This part carries six port modules between the posts of a 19-inch rack, indoors. Measure from its front face, lower edge and centreline.

- Rack: panel 482.6 x 43.65 mm, holes at 465.1 x 31.75 mm centres for screws up to M6. All behind the ears passes a 450 mm opening and stays within 15 mm of the posts' front face.
- Modules: centred at ±37, ±111 and ±185 mm. Each rests a 73.6 mm wide rim on the front face. A body 68.6 mm wide, from 5.0 to 38.6 mm up, with corners that clear a 1 mm radius, passes through with 0.1 to 0.2 mm of play all round. Its catches spread to 4.0 and 39.9 mm up, start 1.95 mm behind the front face, and want 0.2 to 0.4 mm of play there.
- Load: 50 N either way at mid-span, moving 2 mm at most.

It may weigh 200 g and must bond electrically to the posts, through the backs of the ears that its screws clamp there. We need 50,000 a year.

Stiffness within a shallow depth comes first. A flat sheet would bend by tens of millimetres, so I fold a channel from 1.5 mm DC01 steel, 11.2 mm deep. Through a window it keeps I = 500 mm⁴ and gives 1.0 mm under 50 N. It weighs about 170 g bare; 2 mm sheet would pass 200 g.

With 0.08 mm of powder coat on each face, 1.5 mm also leaves about 0.3 mm in front of the modules' catches. Six 69 x 34 mm windows give 0.12 mm of play once coated and leave 5 mm bridges. The backs of the ears stay uncoated for bonding.

At 50,000 a year a progressive die pays its way. It asks for one thickness, a 0.8 mm inside radius and rounded window corners. Reliefs 3 mm wide and 3.5 mm long part the ears from the bends. The windows come after bending, since their edges lie 2.5 mm from the bends. The body is 446.3 mm wide, and 10.16 x 7.1 mm ovals take the screws. The ears also have open slots, and the flange ends are stepped.

CAD program (CadQuery, mm):

```python
"""Frame."""

import cadquery as cq

PANEL_W, PANEL_H = 482.6, 43.65
RACK_HOLES_X, RACK_HOLES_Z = 465.1, 31.75
OVAL_L, OVAL_H = 10.16, 7.1  # for #10-32, #12-24 or M6 rack screws
EAR_SLOT_L, EAR_CHAMFER, EAR_R = 14.8, 3.5, 1.2
BODY_W, FLANGE_D = 446.3, 11.2
RELIEF_W, RELIEF_L = 3, 3.5
SHEET, BEND_R = 1.5, 0.8
STEP_W, STEP_D = 4.3, 5.3  # step at each end of a flange
WINDOW_W, WINDOW_H, WINDOW_R = 69, 34, 1
PLATES, PLATE_PITCH = 6, 74
MID = PANEL_H / 2
OUTER_R = BEND_R + SHEET
LOW = (True, False, False)


def panel():
    """Workplane on the panel's front, about its middle."""
    return cq.Workplane("XZ", origin=(0, 0, MID))


def make_ears():
    """Both ears, about the panel's middle, parted from the flanges by bend reliefs."""
    end = PANEL_W / 2
    body = panel().rect(BODY_W, PANEL_H).extrude(-SHEET)
    reliefs = (
        panel()
        .rarray(BODY_W + RELIEF_W, PANEL_H, 2, 2)
        .rect(RELIEF_W, 2 * RELIEF_L)
        .extrude(-SHEET)
        .edges("|Y")
        .fillet(EAR_R)
    )
    slots = (
        panel()
        .rarray(PANEL_W, 1, 2, 1)
        .slot2D(2 * EAR_SLOT_L, OVAL_H)
        .extrude(-SHEET)
    )
    return (
        panel()
        .rect(PANEL_W, PANEL_H)
        .extrude(-SHEET)
        .cut(body)
        .cut(reliefs)
        .edges("|Y and (<Z or >Z)")
        .fillet(EAR_R)
        .cut(slots)
        .edges(cq.selectors.NearestToPointSelector((end, SHEET / 2, MID - OVAL_H / 2)))
        .chamfer(EAR_CHAMFER)
    )


# Channel
outside = (
    cq.Workplane()
    .box(BODY_W, FLANGE_D, PANEL_H, centered=LOW)
    .edges("|X and <Y")
    .fillet(OUTER_R)
)
inside = (
    cq.Workplane(origin=(0, SHEET, SHEET))
    .box(BODY_W, FLANGE_D, PANEL_H - 2 * SHEET, centered=LOW)
    .edges("|X and <Y")
    .fillet(BEND_R)
)

# Stepped flange ends
plan = (
    cq.Workplane()
    .box(BODY_W, STEP_D, PANEL_H, centered=LOW)
    .union(cq.Workplane().box(BODY_W - 2 * STEP_W, FLANGE_D, PANEL_H, centered=LOW))
    .edges("|Z and (not <Y)")
    .fillet(EAR_R)
)

# Rack holes and windows
rack_holes = (
    panel()
    .rarray(RACK_HOLES_X, RACK_HOLES_Z, 2, 2)
    .slot2D(OVAL_L, OVAL_H)
    .extrude(-SHEET)
)
windows = (
    panel()
    .rarray(PLATE_PITCH, 1, PLATES, 1)
    .rect(WINDOW_W, WINDOW_H)
    .extrude(-SHEET)
    .edges("|Y")
    .fillet(WINDOW_R)
)

result = (
    outside.cut(inside)
    .intersect(plan)
    .union(make_ears())
    .cut(rack_holes)
    .cut(windows)
)
```
